The back of a doll's head is a hard cover under the wig. It guards the electronics, yet leaves the controls within reach once the wig is off.

Datum: the middle of the head at eye level, 65 mm behind the eyes' centres; x left, y back, z up, mm.

- The outside follows a given head form, 136 wide and up to z=105, and meets the front half at the form's widest line.
- Two posts on the frame carry it, with rear faces at (±26,61,14), 2.3 mm pilot holes along y and 7.5 of depth.
- On a panel at y=61, to be seen or reached from behind: a screen 35 × 27 centred at (0,39) in x and z, a switch 14 across at (−9,−4), a charging socket 10 across at (10,−4).
- The neck moves below z=−57.
- Volume: 200 a year. Technicians open it often.

Like any lid that is often opened, it should come straight off. The shell therefore has no undercut toward the back, which also lets ABS injection moulding release it with a plain pull. The wall is 2 mm.

One opening, 38 mm wide from z = −14 to 55, serves all the controls. It leaves 1.5 mm beside the screen, 2.5 above it and 3 below the switch. Separate holes would need to line up with a panel that lies well inside the shell.

Two bosses reach in to the frame's posts, with 1° of draft. Each has a 2.5 mm floor with a 3.2 mm hole, and is cored from the outside to at least 6.2 mm, so a screw head of 5.5 mm can go down to the floor. A 2.9 × 9.5 screw then holds 7 mm deep in the post. The cover ends at z = −57, above the neck.

CAD program (FreeCAD, mm):

```python
"""Rear cover."""

import math
import FreeCAD as App
import Part
from FreeCAD import Vector

Y = Vector(0, 1, 0)


def eased(rows, step):
    """Rows at even steps, on curves that pass through the given ones and never overshoot them."""
    runs = [math.hypot(b[0] - a[0], max(abs(v - u) for u, v in zip(a[1:4], b[1:4]))) for a, b in zip(rows, rows[1:])]
    rates = [[(v - u) / h for u, v in zip(a, b)] for a, b, h in zip(rows, rows[1:], runs)]
    slopes = [rates[0], *([2 * p * q / (p + q) if p * q > 0 else 0 for p, q in zip(a, b)] for a, b in zip(rates, rates[1:])), rates[-1]]
    out, count = [], max(round(sum(runs) / step), 8)
    for i in range(count + 1):
        s, k = i * sum(runs) / count, 0
        while k < len(runs) - 1 and s > runs[k]:
            s, k = s - runs[k], k + 1
        t, h = s / runs[k], runs[k]
        out.append([(1 + 2 * t) * (1 - t) ** 2 * a + t * (1 - t) ** 2 * h * p + t * t * (3 - 2 * t) * b + t * t * (t - 1) * h * q for a, b, p, q in zip(rows[k], rows[k + 1], slopes[k], slopes[k + 1])])
    return out


def domed(row, depth):
    """Rows that close a body beyond row, from the row outward."""
    z, half, front, back = row[:4]
    mid, deep = (front + back) / 2, (back - front) / 2
    return [(z + depth * math.sin(a), half * math.cos(a), mid - deep * math.cos(a), mid + deep * math.cos(a)) for a in map(math.radians, range(12, 85, 12))]


def grown(rows, by):
    """Rows moved outward by that much."""
    out = []
    for k, row in enumerate(rows):
        a, b = rows[max(k - 1, 0)], rows[min(k + 1, len(rows) - 1)]
        move = [by * min(math.hypot(1, (b[i] - a[i]) / (b[0] - a[0])), 2.5) for i in (1, 2, 3)]
        out.append((row[0], row[1] + move[0], row[2] - move[1], row[3] + move[2]))
    return out


def spline(points, start, end):
    """A cubic through the points at parameters 0, 1, 2..., with these exact derivatives at its ends."""
    first, last = points[0] + start * (1 / 3), points[-1] - end * (1 / 3)
    inner = [p * 12.0 for p in points[1:-1]]
    inner[0] = inner[0] - first * 3.0
    inner[-1] = inner[-1] - last * 3.0
    diagonal = [7.0] + [8.0] * (len(inner) - 2) + [7.0]
    for i in range(1, len(inner)):
        f = 2 / diagonal[i - 1]
        diagonal[i] -= 2 * f
        inner[i] = inner[i] - inner[i - 1] * f
    inner[-1] = inner[-1] * (1 / diagonal[-1])
    for i in range(len(inner) - 2, -1, -1):
        inner[i] = (inner[i] - inner[i + 1] * 2.0) * (1 / diagonal[i])
    curve = Part.BSplineCurve()
    curve.buildFromPolesMultsKnots(
        [points[0], first, *inner, last, points[-1]],
        [4] + [1] * len(inner) + [4],
        [float(i) for i in range(len(points))],
        False,
        3,
    )
    return curve.toShape()


def ring(points):
    """A smooth outline through the points, in four quarters whose pace changes a little at the joints, so that a loft matches them end to end."""
    p, joints = points * 3, [len(points) * k // 8 for k in (9, 11, 13, 15, 17)]
    way = {k: ((p[k + 1] - p[k - 1]) * 8.0 - (p[k + 2] - p[k - 2])) * (1 / 12) for k in joints}
    return Part.Wire([spline(p[a:b + 1], way[a], way[b] * 0.99) for a, b in zip(joints, joints[1:])])


def section(row, full=2.0, count=16):
    """The outline at one row. full: 2 is an ellipse, more is squarer."""
    z, half, y0, y1 = row[:4]
    points = []
    for k in range(count):
        t = 2 * math.pi * k / count
        u, v = math.sin(t), math.cos(t)
        r = (abs(u) ** full + abs(v) ** full) ** (-1 / full)
        points.append(Vector(half * r * u, (y0 + y1) / 2 + (y1 - y0) / 2 * r * v, z))
    return points


def sculpt(rows, step=14, **how):
    """A smooth solid along z through the rows."""
    return Part.makeLoft([ring(section(r, **how)) for r in eased(rows, step)], True, False, False, 8)


def rod(a, b, r):
    return Part.makeCylinder(r, (b - a).Length, a, b - a)


def taper(a, b, r, draft):
    """r at a; it widens toward b."""
    run = b - a
    return Part.makeCone(r, r + run.Length * math.tan(math.radians(draft)), run.Length, a, run)


def block(x0, x1, y0, y1, z0, z1):
    return Part.makeBox(x1 - x0, y1 - y0, z1 - z0, Vector(x0, y0, z0))


def behind(rows):
    """All that lies behind the line of a sculpted body's greatest width."""
    line = [Vector(-400, (front + back) / 2, z) for z, _, front, back in rows]
    corners = [
        Vector(-400, line[0].y, line[0].z - 200),
        *line,
        Vector(-400, line[-1].y, line[-1].z + 200),
        Vector(-400, 400, line[-1].z + 200),
        Vector(-400, 400, line[0].z - 200),
    ]
    face = Part.Face(Part.makePolygon(corners + corners[:1]))
    return face.extrude(Vector(800, 0, 0)).removeSplitter()


HEAD = [(-99, 9, -70, -52), (-96, 19, -77, -40), (-90, 31, -81, -22), (-80, 44, -83, 8), (-68, 55, -85, 38), (-55, 61, -86, 58), (-40, 65, -86, 69), (-20, 68, -86, 79), (0, 70, -86, 86), (22, 71, -87, 90), (40, 70, -86, 89)]
CROWN = 68
HEAD_FULL = 2.35
SKIN, SKULL_WALL = 3, 2


def head_rows(by):
    rows = [(HEAD[0][0] - by, 9, -69, -53), *grown(HEAD, by)[2:]]
    return [*rows, *domed(rows[-1], CROWN + by)]


def head_shape(by):
    return sculpt(head_rows(by), step=9, full=HEAD_FULL, count=24)


DECK_T = 3
PANEL_Y = 58
COVER_SCREW = (26, PANEL_Y + DECK_T, 14)
BOSS_R = 4.6
BOSS_FLOOR = 2.5
DRAFT = 1
SKULL_FOOT = -57


def boss_seats(screw):
    return [Vector(s * screw[0], screw[1], screw[2]) for s in (1, -1)]


def skull_room(screw, way):
    room = head_shape(-SKIN - SKULL_WALL)
    for at in boss_seats(screw):
        room = room.cut(taper(at, at + way * 60, BOSS_R, DRAFT))
    return room


def skull_half(screw, way, floor, hole_r, cuts):
    """Parted where the skull is widest, with two cored screw bosses along the pull."""
    holes = [hole for at in boss_seats(screw) for hole in (rod(at - way, at + way * (floor + 1), hole_r), taper(at + way * floor, at + way * 60, BOSS_R - 1.5, DRAFT))]
    half = head_shape(-SKIN).common(behind(HEAD))
    for cut in [skull_room(screw, way), *cuts, *holes]:
        half = half.cut(cut)
    return half


result = skull_half(COVER_SCREW, Y, BOSS_FLOOR, 1.6, [block(-80, 80, -100, 100, -110, SKULL_FOOT), block(-19, 19, 50, 100, -14, 55)])
Part.show(result)
```
